Water drawn through a pool cleaner turns this rotor at up to 535 rpm; it carries six swinging vanes and drives two gear trains. It runs on a fixed 6.35 mm steel shaft. Along the shaft, from the chamber's middle plane, the chamber is open to 26.5 mm each way, and its walls end at 29 mm, with 17.4 mm holes for the hub.

On the right a 28-tooth gear of module 1.125 stands from 31 to 43 mm, its axis 22.84 mm away. On the left a 38-tooth gear, shifted by -0.3, stands from 38 to 43 mm, 28.1 mm away. The room ends at 44.6 mm right and 43.8 mm left.

Each vane is a 2 mm blade curved through 90 degrees on a 32 mm chord, with an oval root bead of 6.5 x 6.1 mm that pivots 20 mm from the axis. Its chord swings from 86 degrees off the radius, folded, to 39 degrees, open, where it reaches 51 mm. A stall puts 22 kPa across it. Yearly need: 50,000, in sandy water without grease.

Both gear distances suit twelve-tooth pinions, shifted by 0.3 for thicker roots. Moulding them in one with the rotor leaves no joint to carry the torque, and acetal runs on the steel shaft without grease.

Six arms end in open sockets of 6.8 mm bore. The mouth is about 4.5 mm wide, so the bead can only slide in from the end. A short lip stops the folded vane. A long lip, out to 7.5 mm from the pivot, backs the open one.

The arms are 2.4 mm thick at the middle and thin toward the ends by their draft. Stalled, 22 kPa on the 43 mm from core to vane tip gives 1.05 N m at the arm's root, or about 26 MPa.

Round necks of 16.2 mm fill the holes in the chamber's walls, with 0.6 mm all round. The bore is 88 mm long, so only its middle 44 mm is drilled to 6.5 mm; the ends keep the core pins' taper.

The model, in CadQuery:

```python
"""Turbine hub."""

import math
import cadquery as cq

DRAFT = 0.6  # degrees
PLAY = 0.2  # of a moulded running fit
MODULE = 1.125
PINION_T = 12
SHIFT = 0.3
PIN_BORE = 6.5
GEAR_X, GEAR_W = 31, 12
STACK_X = -38
STACK_PITCH = 5.8
VANES, SOCKET_R, SOCKET_D, SOCKET_WALL = 6, 20, 6.8, 2.3
HORN_R, HORN_T = 7.5, 2  # the long lip of a socket, on which the open vane lies
ROTOR_W, CORE_R, NECK_R = 51.2, 8.4, 8.1
ARM_T = 2.4  # thin, so that the core doesn't sink under it
HUB_ENDS, HUB_LAND = (STACK_X - STACK_PITCH + PLAY, GEAR_X + GEAR_W + 1.4), 44
VANE_CHORD, VANE_ARC, VANE_T = 32, 90, 2
VANE_LEAN, VANE_SWING = 84, (-2, 45)  # from the radius as drawn; from there to folded and to open


def polar(radius, angle):
    return cq.Vector(radius * math.cos(math.radians(angle)), radius * math.sin(math.radians(angle)))


def swung(point, angle):
    """The point turned about the hub's axis."""
    return polar(point.Length, math.degrees(math.atan2(point.y, point.x)) + angle)


def profile(start, runs, z=0.0):
    """A closed outline at height z; each run is the (end,) of a line or the (middle, end) of an arc."""
    sketch = cq.Workplane("XY", origin=(0, 0, z)).moveTo(start.x, start.y)
    for *middle, end in runs:
        sketch = sketch.threePointArc(middle[0], end) if middle else sketch.lineTo(end.x, end.y)
    return sketch.close().val()


def tooth_outline(module, teeth, tip, root, shift=0.0, thin=0.0, z=0.0):
    """Involute teeth of 20 degrees between two radii, one centred on x; each is thinner than nominal by thin."""
    pressure, pitch = math.radians(20), module * teeth / 2
    base = pitch * math.cos(pressure)
    involute = lambda angle: math.tan(angle) - angle
    at_base = (module * (math.pi / 2 + 2 * shift * math.tan(pressure)) - thin) / (2 * pitch) + involute(pressure)
    half = lambda r: math.degrees(at_base - involute(math.acos(min(base / r, 1))))
    point = lambda r, side, at: polar(r, at + side * half(r))
    low = max(base, root)
    runs = []
    for k in range(teeth):
        middle = 360 * k / teeth
        if low > root:
            runs.append((point(low, -1, middle),))
        runs.append((point((low + tip) / 2, -1, middle), point(tip, -1, middle)))
        runs.append((point(tip, 1, middle),))
        runs.append((point((low + tip) / 2, 1, middle), point(low, 1, middle)))
        if low > root:
            runs.append((point(root, 1, middle),))
        runs.append((point(root, -1, middle + 360 / teeth),))
    return profile(point(root, -1, 0), runs, z)


def spur(teeth, start, end, shift, draft):
    """Teeth along z from start to end; they are thinner and lower at the end."""
    pitch = MODULE * (teeth / 2 + shift)
    tip, root = pitch + MODULE * 0.85, pitch - 1.25 * MODULE
    lean = abs(end - start) * math.tan(math.radians(draft))
    first = tooth_outline(MODULE, teeth, tip, root, shift, 0, start)
    last = tooth_outline(MODULE, teeth, tip - lean, root - lean, shift, 2 * lean, end)
    return cq.Workplane(obj=cq.Solid.makeLoft([first, last], True))


def bore(start, end, diameter=PIN_BORE, land=15):
    """A running bore with a lead-in at each end; what exceeds the land is drafted."""
    r, lead = diameter / 2, max(0.4, (end - start - land) / 2)
    return (
        cq.Workplane("XZ")
        .polyline([(0, start), (r + 0.4, start), (r, start + lead), (r, end - lead), (r + 0.4, end), (0, end)])
        .close()
        .revolve(360, (0, 0, 0), (0, 1, 0))
    )


def on_blade(reach, side, swing, room=0.0):
    """The point of a vane's back (side 1) or hollow face (-1) that lies so far from its pivot, which is on x, at that swing."""
    bend = VANE_CHORD / 2 / math.sin(math.radians(VANE_ARC / 2))
    face = bend + side * (VANE_T / 2 + 0.02 + room)
    off = math.degrees(math.asin((face ** 2 - bend ** 2 - reach ** 2) / (2 * bend * reach)))
    return cq.Vector(SOCKET_R, 0) + polar(reach, VANE_ARC / 2 - VANE_LEAN + swing + off)


def arm_blend(x, radius, blend, inset):
    """The arc that leads from an arm's flank into the core or the socket, a circle of that radius at x."""
    centre, reach = cq.Vector(x, 0), math.sqrt((radius + blend) ** 2 - (ARM_T / 2 + blend) ** 2)
    middle = cq.Vector(abs(x - reach), ARM_T / 2 + blend)
    start = cq.Vector(middle.x, ARM_T / 2 - inset)
    end = centre + (middle - centre).normalized() * (radius - inset)
    return [start, middle + ((start + end) * 0.5 - middle).normalized() * (blend + inset), end]


def rotor_section(inset=0.0, z=0.0):
    """The hub's star: six arms, each ending in a socket whose short lip stops the folded vane, and whose long one backs the open vane.

    All its sides are moved inward by the inset.
    """
    centre, inner, outer = cq.Vector(SOCKET_R, 0), SOCKET_D / 2, SOCKET_D / 2 + SOCKET_WALL
    left = lambda way: cq.Vector(-way.y, way.x)
    root, throat = arm_blend(0, CORE_R, 0.5, inset), arm_blend(SOCKET_R, outer, 4, inset)

    # the short lip
    lip = [on_blade(reach, -1, VANE_SWING[0]) for reach in (inner, outer)]
    way = (lip[0] - lip[1]).normalized()
    off = (lip[1] - centre).dot(left(way)) + inset
    lip = [
        centre + left(way) * off - way * math.sqrt(reach ** 2 - off ** 2)
        for reach in (inner + inset, outer - inset)
    ]

    # the long lip
    tip = on_blade(HORN_R, 1, VANE_SWING[1])
    crest = tip + polar(HORN_T, 80)
    sides = polar(1, 170), left((centre + polar(outer, 65) - crest).normalized())
    crest = crest + (sides[0] + sides[1]) * (inset / (1 + sides[0].dot(sides[1])))
    far = (tip + polar(inset, 80) + polar(inset, 170) - centre).Length
    near = inner + inset
    horn = [on_blade(reach, 1, VANE_SWING[1], inset) for reach in (near, (near + far) / 2, far)]
    shoulder, cheek = centre + polar(outer - inset, 65), centre + polar(outer - inset, 105)

    other = lambda point: cq.Vector(point.x, -point.y)
    runs = [
        (other(root[1]), other(root[0])),
        (other(throat[0]),),
        (other(throat[1]), other(throat[2])),
        (other(cheek), lip[1]),
        (lip[0],),
        (centre - cq.Vector(near, 0), horn[0]),
        (horn[1], horn[2]),
        (crest,),
        (shoulder,),
        (cheek, throat[2]),
        (throat[1], throat[0]),
        (root[0],),
        (root[1], root[2]),
        (polar(CORE_R - inset, 180 / VANES), swung(other(root[2]), 360 / VANES)),
    ]
    star = [[swung(point, 360 * k / VANES) for point in run] for k in range(VANES) for run in runs]
    return profile(other(root[2]), star, z)


def rotor():
    """The turbine hub without its bore."""
    body, neck = ROTOR_W / 2, GEAR_X - 1.3
    lean = body * math.tan(math.radians(0.52))
    hub = cq.Workplane(obj=cq.Solid.makeLoft([rotor_section(), rotor_section(lean, body)], True))
    # a round neck fills the hole in each wall of the chamber; beyond it, the right pinion drives and the left one steers
    hub = hub.union(
        cq.Workplane("XY", origin=(0, 0, body)).circle(NECK_R + 0.05).extrude(neck - body, taper=DRAFT)
    )
    hub = hub.mirror("XY", union=True)
    for end in HUB_ENDS:
        hub = hub.union(spur(PINION_T, math.copysign(neck, end), end, SHIFT, 0.52))
    return hub


result = rotor().cut(bore(*HUB_ENDS, land=HUB_LAND))
```
